Seal the service hatch in a robot's elbow against dust and splashing water. Fitters open it to reach a motor and belt.

- The hatch is 98 mm wide and 156 mm high, with 10 mm corners, in a flat machined face. It must stay fully open.
- A stiff cast cover, 128 × 184 mm with 23 mm corners, closes it.
- Six M4 screws hold the cover, all at top and bottom: 85 mm above and below the hatch's centre, at −30, 0 and 30 mm across. The long sides have no screws.
- Some grease may reach the seal.
- It must come away whole when the cover is lifted.
- The yearly number is 300.

With no screws along the sides, the cover spans 170 mm between its two rows. Whatever squeezes the seal there comes through the cover's stiffness, so the seal must ask for little force in that region.

It is a flat ring cut from 1 mm nitrile sheet on a steel-rule die. The rubber stands grease, and the die is cheap enough for a few hundred pieces a year. Tightening takes it to about 0.8 mm.

The band is only 5 mm wide along the sides, though the cover's rim would allow 15. The same force then presses three times as hard. At top and bottom, where the screws are, it widens to 13.5 mm. This leaves more than 4 mm of rubber on both sides of each 4.5 mm hole.

The opening equals the hatch, 98 × 156 mm, so nothing hangs into it. The outside is 108 × 183 mm, within the cover's edge.

CAD program (CadQuery, mm):

```python
"""Elbow gasket."""

import cadquery as cq

CLEAR = {3: 3.4, 4: 4.5, 5: 5.5, 6: 6.6, 8: 9, 10: 11, 12: 13.5}
GASKET = 1  # flat gaskets, free


def oblong(w, h, r, thickness):
    return cq.Workplane("XY").rect(w, h).extrude(thickness).edges("|Z").fillet(r)


HATCH_SIZE = (128, 184, 23)
HATCH_OPEN = (98, 156, 10)
HATCH_BAND = 5
HATCH_BOLTS = [(u, v) for u in (-30, 0, 30) for v in (-85, 85)]
thickness = GASKET

shape = oblong(HATCH_OPEN[0] + 2 * HATCH_BAND, HATCH_SIZE[1] - 1, HATCH_SIZE[2] - 3, thickness)
opening = oblong(*HATCH_OPEN, thickness)
holes = cq.Workplane("XY").pushPoints(HATCH_BOLTS).circle(CLEAR[4] / 2).extrude(thickness)

result = shape.cut(opening).cut(holes)
```
